- The part closes the lower end of an upright pressure tank for clean water and gathers the last water under an outlet tube.
- Datum: the shell's lower end; depths are measured down from it, on the tank's axis.
- Shell: 228 mm outside, 1 mm wall, butted at depth 0.
- Outlet tube: 8 mm outside, 6.4 mm bore. Its tip is on the axis, tilted 22°, its centre at depth 52.9.
- At most 30 ml of water may stay behind.
- Supporting skirt: a ring 224 mm inside, 1.5 mm thick, centred by this part, upper edge at depth 16.8.
- Floor at depth 69; the part must not touch it.
- 3,000 a year.
- Loads: 9 bar in use, 13.5 bar at proof, and 175 N of water.

A plain dome would leave a wide, shallow puddle around the tube's tip: π × 223.5 × 5.7² = 23 ml at best, and far more if the tube sucks air early. I press a well into the middle, 5 mm deeper than the crown, with a 36 mm floor before rounding. About 9 ml then remains. The well's sides slope at 30°, so it forms in the same single draw and wipes clean.

The sheet is 2.5 mm 304, with a 226 mm crown and a 30 mm knuckle. Crown stress at 9 bar is 0.9 × 224.75 / (2 × 2.5) = 40 MPa; the knuckle bends more. The skirt's inner edge centres on that knuckle.

The lowest point is 59.9 mm down, 9 mm off the floor. The 6 mm flange is bored to a taper that ends 1 mm thick, so the weld joins equal edges.

The model, in CadQuery:

```python
"""Bottom head."""

from math import asin, cos, pi, radians, sin, sqrt, tan
import cadquery as cq

BODY_R, SHELL_T = 114, 1
SHELL_BOTTOM = 69
SHELL_R = BODY_R - SHELL_T
HEAD_T, CROWN_R, KNUCKLE_R = 2.5, 226, 30  # at 9 bar 140 MPa in the knuckle
HEAD_FLANGE, WELD_LAND = 6, 1.5  # the straight flange tapers inside to a land as thin as the shell
BOTTOM_Z = SHELL_BOTTOM - HEAD_FLANGE
CROWN_DROP = sqrt((CROWN_R - KNUCKLE_R) ** 2 - (BODY_R - KNUCKLE_R) ** 2)  # crown's centre under the knuckle's
WELL_D, WELL_DEEP, WELL_SLOPE, WELL_R = 36, 5, 30, 8
WELL_Z = BOTTOM_Z + CROWN_DROP - CROWN_R - WELL_DEEP


def dished(inset):
    """A dished end as a solid, inset from its outer face; z = 0 where the knuckle leaves the flange."""
    r, knuckle, crown = BODY_R - inset, KNUCKLE_R - inset, CROWN_R - inset
    angle = asin((BODY_R - KNUCKLE_R) / (CROWN_R - KNUCKLE_R))
    mid = (pi / 2 - angle) / 2
    return (
        cq.Workplane("XZ")
        .moveTo(0, -HEAD_FLANGE)
        .lineTo(r, -HEAD_FLANGE)
        .lineTo(r, 0)
        .threePointArc(
            (r - knuckle + knuckle * cos(mid), knuckle * sin(mid)),
            (crown * sin(angle), crown * cos(angle) - CROWN_DROP),
        )
        .threePointArc(
            (crown * sin(angle / 2), crown * cos(angle / 2) - CROWN_DROP),
            (0, crown - CROWN_DROP),
        )
        .close()
        .revolve(360, (0, 0, 0), (0, 1, 0))
    )


def bottom_form(inset):
    """The bottom head's dome with its well, upside down."""
    floor, slope = BOTTOM_Z - WELL_Z - inset, radians(WELL_SLOPE)
    r = WELL_D / 2 - inset * tan(slope / 2)
    well = cq.Solid.makeCone(
        r + 2 * WELL_DEEP / tan(slope), r, 2 * WELL_DEEP, pnt=cq.Vector(0, 0, floor - 2 * WELL_DEEP)
    )
    return (
        dished(inset)
        .union(cq.Workplane(obj=well))
        .edges("not %LINE").edges(">>Z[-2]")  # where the well meets the crown
        .fillet(WELL_R + inset)
        .faces(">Z").edges()
        .fillet(WELL_R - inset)
    )


def weld_taper():
    """What is bored from a head's flange."""
    return (
        cq.Workplane("XZ")
        .polyline([
            (0, 0),
            (0, -HEAD_FLANGE),
            (SHELL_R, -HEAD_FLANGE),
            (SHELL_R, WELD_LAND - HEAD_FLANGE),
            (BODY_R - HEAD_T, 0),
        ])
        .close()
        .revolve(360, (0, 0, 0), (0, 1, 0))
    )


result = bottom_form(0).cut(bottom_form(HEAD_T)).cut(weld_taper())
```
